- Brings the drive of a robot's tool flange across the wrist, from a belt pulley to a mitre gear.
- Datum: the point where the two mitre gears' axes cross. Along the shaft:
  - mitre gear, bore 12 mm with a 4 mm keyway, 12 to 30 mm;
  - open ball bearing 15 x 32 x 9, 30 to 39 mm, in grease;
  - lip seal for an 18 mm shaft, 51 to 58 mm, its lip at 52 to 53 mm;
  - sealed ball bearing of the same size, 59 to 68 mm;
  - pulley, bore 14 mm with a 5 mm keyway, 68 to 83 mm.
- The first bearing goes on from the gear's end, the second from the pulley's.
- 1.1 N m at peak, up to 5,500 rpm, reversing.
- The seal must keep the grease off the belt.
- 300 a year.

At 1.1 N m strength is no question; the neighbours' bores set the diameters. What wears is the seal's track. At 18 mm and 5,500 rpm the lip runs at 5.2 m/s, and soft steel would groove.

So the middle is a collar of 18 mm, from 39 to 55 mm. It is induction-hardened, then plunge-ground together with the bearing seats. C45 takes that hardening and needs no case. The collar is the thickest place on the shaft and each bearing comes on from its own end, so neither is pressed over the track. The collar's face at 39 mm also stops the first bearing.

From there the shaft steps down both ways: 15 mm seats, 0.006 mm oversize for a light press, then 12 mm for the gear and 14 mm for the pulley. Each end has a milled key seat 12 mm long. All is turned from bar, 71 mm long.

The part in OpenSCAD (millimetres):

```openscad
// Cross shaft. The seal runs on a hardened and ground collar, which no bearing is pressed over.

$fn = 96;

SHAFT_BEARING = [15, 32, 9];
SEAL_6 = [18, 28, 7];
MITRE_BORE = 12;
MITRE_KEY = [4, 15, 27];
PULLEY_Y = 68;
MOTOR_4_SHAFT = 14;
MOTOR_4_KEY = 5;

SHAFT_BEARINGS = [30, PULLEY_Y - SHAFT_BEARING[2]];
SHAFT_SEAT = SHAFT_BEARING[0] / 2 + 0.003;  // k5
TRACK = [SHAFT_BEARINGS[0] + SHAFT_BEARING[2], SHAFT_BEARINGS[1] - 4];  // the seal's track, from and to
CHAMFER = 0.3;

// The half section (radius, height) of the shaft.
CROSS_SHAFT = [
    [0, 12],
    [5.99 - CHAMFER, 12],
    [5.99, 12 + CHAMFER],
    [5.99, SHAFT_BEARINGS[0]],
    [SHAFT_SEAT - CHAMFER, SHAFT_BEARINGS[0]],
    [SHAFT_SEAT, SHAFT_BEARINGS[0] + CHAMFER],
    [SHAFT_SEAT, TRACK[0]],
    [SEAL_6[0] / 2 - CHAMFER, TRACK[0]],
    [SEAL_6[0] / 2, TRACK[0] + CHAMFER],
    [SEAL_6[0] / 2, TRACK[1]],
    [SHAFT_SEAT, SHAFT_BEARINGS[1] - 0.5],
    [SHAFT_SEAT, PULLEY_Y - 1],
    [6.99, PULLEY_Y],
    [6.99, 83 - CHAMFER],
    [6.99 - CHAMFER, 83],
    [0, 83]
];

SHAFT_KEYS = [
    [MOTOR_4_SHAFT, MOTOR_4_KEY, 69.5, 81.5],
    [MITRE_BORE, MITRE_KEY[0], MITRE_KEY[1], MITRE_KEY[2]]
];

// A milled pocket that rises from its floor plane.
module key_seat(shaft, width, z0, z1) {
    translate([shaft / 2 - 0.6 * width, 0, 0])
        rotate([90, 0, 90])
            linear_extrude(height = 0.6 * width + 1)
                hull()
                    for (z = [z0 + width / 2, z1 - width / 2])
                        translate([0, z])
                            circle(d = width);
}

difference() {
    rotate_extrude()
        polygon(CROSS_SHAFT);
    for (k = SHAFT_KEYS)
        key_seat(k[0], k[1], k[2], k[3]);
}
```
